An action camera on a stick-on base rides on the nose of a 0.75 kg quadcopter. This part carries it and closes the top of the nose.

Positions are in mm from the aircraft's centre, x aft, y sideways.

- It rests on two upright side plates, 5 mm thick and centred on y = ±12.5. Each offers a flat seat at x = −66.5 to −60.5 and another at −35.5 to −29.8. Between the seats the side plates are lower.
- Tapped M3 holes wait in the seats at x = −63.5 and −33.
- The camera weighs 0.16 kg and presses with 12.8 N at full throttle.
- It comes off often, for access to the FPV camera below.
- Outdoor use, with wet landings.
- Yearly need: 1,500.

A flat bridge on four seats is a sheet job: 3 mm phenolic laminate, routed, with four 3.2 mm holes on the given places.

The load is small. With 12.8 N at mid-span over 30.5 mm, the moment is 12.8 × 30.5 / 4 = 98 N mm. The middle section is 27 mm wide, less about 10 mm of slots, so the stress is 98 / (17 × 3² / 6), about 4 MPa. That leaves room to lighten the plate with four straight slots and six slanted ones.

The outline follows the supports. It widens to 15.3 mm from the centreline over the seats, to cover the side plates' full thickness, and narrows to 13.5 mm between them. The front and rear edges are hollowed between the screws, where nothing is carried. A 0.5 mm chamfer takes the sharpness off the upper edge.

The part in CadQuery (millimetres):

```python
"""Front top plate."""

import cadquery as cq

PLATE_T = 3
EDGE_CHAMFER = 0.5
M3_CLEAR = 3.2
CAGE_Y = 12.5
ROOF_SCREWS = [(-63.5, CAGE_Y), (-33, CAGE_Y)]
ROOF_EDGE = [(-63, 6.3, 2), (-66.8, 9.8, 1.5), (-66.8, 15.3, 2.5), (-61, 15.3, 2), (-59, 13.5, 2), (-37.5, 13.5, 2), (-35.5, 15.3, 2),
             (-29.9, 15.3, 2), (-29.9, 9.5, 1), (-32, 7, 2)]
ROOF_X = (ROOF_SCREWS[0][0] + ROOF_SCREWS[1][0]) / 2
ROOF_PITCH = 8
ROOF_SLOT = (3.5, 7, 2.6)  # y, length, width
ROOF_GILL = (8.9, 5.4, 2.6, 68)  # y, length, width, angle


def flipped(corners):
    return [(x, -y, *rest) for x, y, *rest in corners]


def whole(half):
    return half + [c for c in flipped(half)[::-1] if c[1]]


def pairs(*places):
    return [(x, side * y) for x, y in places for side in (-1, 1)]


def plate(edge, cutouts, holes):
    """A routed plate with a chamfer round its upper edge. holes: [(diameter, places)]."""
    corners = whole(edge)
    part = cq.Workplane("XY").polyline([c[:2] for c in corners]).close().extrude(PLATE_T)
    for x, y, r in corners:
        part = part.edges(cq.selectors.NearestToPointSelector((x, y, PLATE_T / 2))).fillet(r)
    part = part.faces(">Z").edges().chamfer(EDGE_CHAMFER)
    part = part.cut(cutouts)
    for d, places in holes:
        part = part.faces(">Z").workplane(origin=(0, 0, PLATE_T)).pushPoints(places).hole(d)
    return part


slot_y, *slot_size = ROOF_SLOT
gill_y, gill_length, gill_width, gill_angle = ROOF_GILL

cutouts = (
    cq.Workplane("XY")
    .center(ROOF_X, 0)
    .rarray(2 * ROOF_PITCH, 2 * slot_y, 2, 2)
    .slot2D(*slot_size)
    .extrude(PLATE_T)
)
for side in (-1, 1):
    gills = (
        cq.Workplane("XY")
        .center(ROOF_X, side * gill_y)
        .rarray(ROOF_PITCH, 1, 3, 1)
        .slot2D(gill_length, gill_width, side * gill_angle)
        .extrude(PLATE_T)
    )
    cutouts = cutouts.union(gills)

result = plate(ROOF_EDGE, cutouts, [(M3_CLEAR, pairs(*ROOF_SCREWS))])
```
